A removable panel is held at its top by two screws. With them out, it may tip 20 mm outward and must be caught until lifted off. Design the fixed piece for one screw and one hook.

Datum: the screw's axis and the panel's outer face, in mm.

- Above: the flat underside of a steel frame rail, 11 over the axis.
- Screw: M5 × 20, its head on the panel's face. A 10 mm sleeve sets the piece's front 15 behind it.
- Hook: 2 thick, fixed to the panel, directly below the screw. Its shank lies 22 to 28 below the axis. At its end a barb hangs 7 lower, with its catching edge 39 behind the face.
- For removal, the panel is lifted 9 and drawn forwards.
- Load: the tipped panel stands on pins and pulls under 1 N per hook.
- Indoors.
- Six per machine, 180 a year.

One flat piece can be both nut and catch. I laser cut it from 4 mm S235, tap it M5, tumble off the burrs, weld its top edge under the rail, plug the thread and powder coat it with the cabinet.

The screw has 20 - 15 = 5 mm left behind the sleeve, so it passes right through and uses all five turns of thread. The tab's rear face then lies 19 mm behind the panel's face, and the barb at 39 mm meets it after 20 mm of tipping.

The window is 6 × 21 mm, from 9 to 30 mm below the screw. In use the barb hangs 5 mm below its lower edge. Lifted 9 mm, the hook's end lies 13 to 26 mm below the screw and passes with 4 mm to spare above and below. The width leaves the 2 mm hook 2 mm on each side.

The tab is 30 × 48 mm.

The model, in CadQuery:

```python
"""Panel tab.

The origin lies on the screw's axis at the tab's front face, 15 mm behind
the panel's outer face; y points up and z outward, toward the panel.
"""

import cadquery as cq

DECK_Z = (932, 935)
RAIL_H = 30
RAIL_UNDER = DECK_Z[0] - RAIL_H
PANEL_SCREW_Z = 891
TAB, TAB_T, TAB_WINDOW, TAB_WINDOW_DOWN = (30, 48), 4, (6, 21), 19.5
TAB_HOLE = RAIL_UNDER - PANEL_SCREW_Z


def make_panel_tab():
    window = (
        cq.Workplane("XY", origin=(0, -TAB_WINDOW_DOWN, 0))
        .rect(*TAB_WINDOW)
        .extrude(-TAB_T)
        .edges("|Z")
        .fillet(1)
    )
    return (
        cq.Workplane("XY")
        .center(0, TAB_HOLE - TAB[1] / 2)
        .rect(*TAB)
        .extrude(-TAB_T)
        .cut(window)
        .cut(cq.Workplane("XY").circle(5 / 2).extrude(-TAB_T))
    )


result = make_panel_tab()
```
